A motor has two leads, and each leaves through a rubber grommet in a plastic wall. This part presses the grommet into a seal and holds the lead. Heights are from the wall.

- Lead 6 mm across, through a 9 mm hole in the wall.
- Grommet, free size: head 11.4 across and 5 high, bore 5.5, then a tail 7.8 across and 6 long. On the other side of the head a neck, 8.7 across and 2.5 long, plugs the wall's hole. The head must seal against both wall and jacket.
- A crimped ferrule, 8.4 mm across, sits behind the grommet. If the lead is pulled, it must not come through.
- Two screws, 22 mm apart. One lead has M3 x 25 screws and the other 2.9 x 9.5 tapping screws, which need 6 mm of thread beyond this part. Heads are up to 5.6 mm across.
- At one place the wall ends 8.5 mm from the lead's axis.
- Flame-retardant, splashing water, 40,000 a year.

The grommet seals only if it has no easy way out. I give it a cup 11.9 mm across and 4.3 mm deep, which the 5 mm head overfills by about a ninth. Tightened down to the wall, the rubber is forced against wall and jacket, and the squeeze does not depend on the fitter. Rubber hardly compresses, so the surplus, about 40 mm³, bulges out through the holes in wall and roof. Neck and tail already fill these on the lead, which keeps up the pressure and still lets the clamp close.

The hole in the cup's roof is 8.1 mm. It passes the grommet's tail but stops the 8.4 mm ferrule.

The base plate is 3 mm thick, so a 9.5 mm tapping screw still has 6.5 mm left for its boss. Clearance holes of 3.4 mm suit both kinds of screw, and one part serves both leads. The plate is 16.5 mm wide, which keeps it inside the wall's edge. The collar round the cup is 15 mm across, or 16.2 mm with the fillet at its foot, and just clears the screw heads.

I mould it in PBT-GF30 V0, with draft and without slides.

The part in CadQuery (millimetres):

```python
"""Lead clamp. A cup that squeezes the grommet against the wall and round the jacket; z = 0 lies on the wall."""

import cadquery as cq

DRAFT = 1
MOULD_R = 0.6  # inside corners of the mouldings
CLEAR = {2: 2.2, 2.5: 2.9, 3: 3.4}  # clearance holes
CLAMP_SPAN, CLAMP_W, CLAMP_T, CLAMP_CUP, CLAMP_DEPTH, CLAMP_TOP, CLAMP_HOLE = 22, 16.5, 3, 11.9, 4.3, 1.8, 8.1
CLAMP_SCREWS = [(CLAMP_SPAN / 2, 0), (-CLAMP_SPAN / 2, 0)]

plate = (
    cq.Workplane("XY")
    .placeSketch(cq.Sketch().rect(CLAMP_SPAN + 8, CLAMP_W).vertices().fillet(3))
    .extrude(CLAMP_T, taper=DRAFT)
)
boss = (
    cq.Workplane("XY")
    .workplane(offset=CLAMP_T)
    .circle(CLAMP_W / 2 - MOULD_R - 0.15)
    .extrude(CLAMP_DEPTH + CLAMP_TOP - CLAMP_T, taper=DRAFT)
)
cup = (
    cq.Workplane("XY")
    .circle(CLAMP_CUP / 2)
    .extrude(CLAMP_DEPTH, taper=DRAFT)
    .faces(">Z")
    .edges()
    .fillet(MOULD_R / 2)
)

clamp = (
    plate.union(boss)
    .edges(cq.selectors.NearestToPointSelector((0, 0, CLAMP_T)))
    .fillet(MOULD_R)
    .faces(">Z")
    .edges()
    .fillet(1)
    .cut(cup)
    .copyWorkplane(cq.Workplane("XY", origin=(0, 0, CLAMP_DEPTH + CLAMP_TOP)))
    .pushPoints([(0, 0)])
    .hole(CLAMP_HOLE)
    .pushPoints(CLAMP_SCREWS)
    .hole(CLEAR[3])
)

result = clamp
```
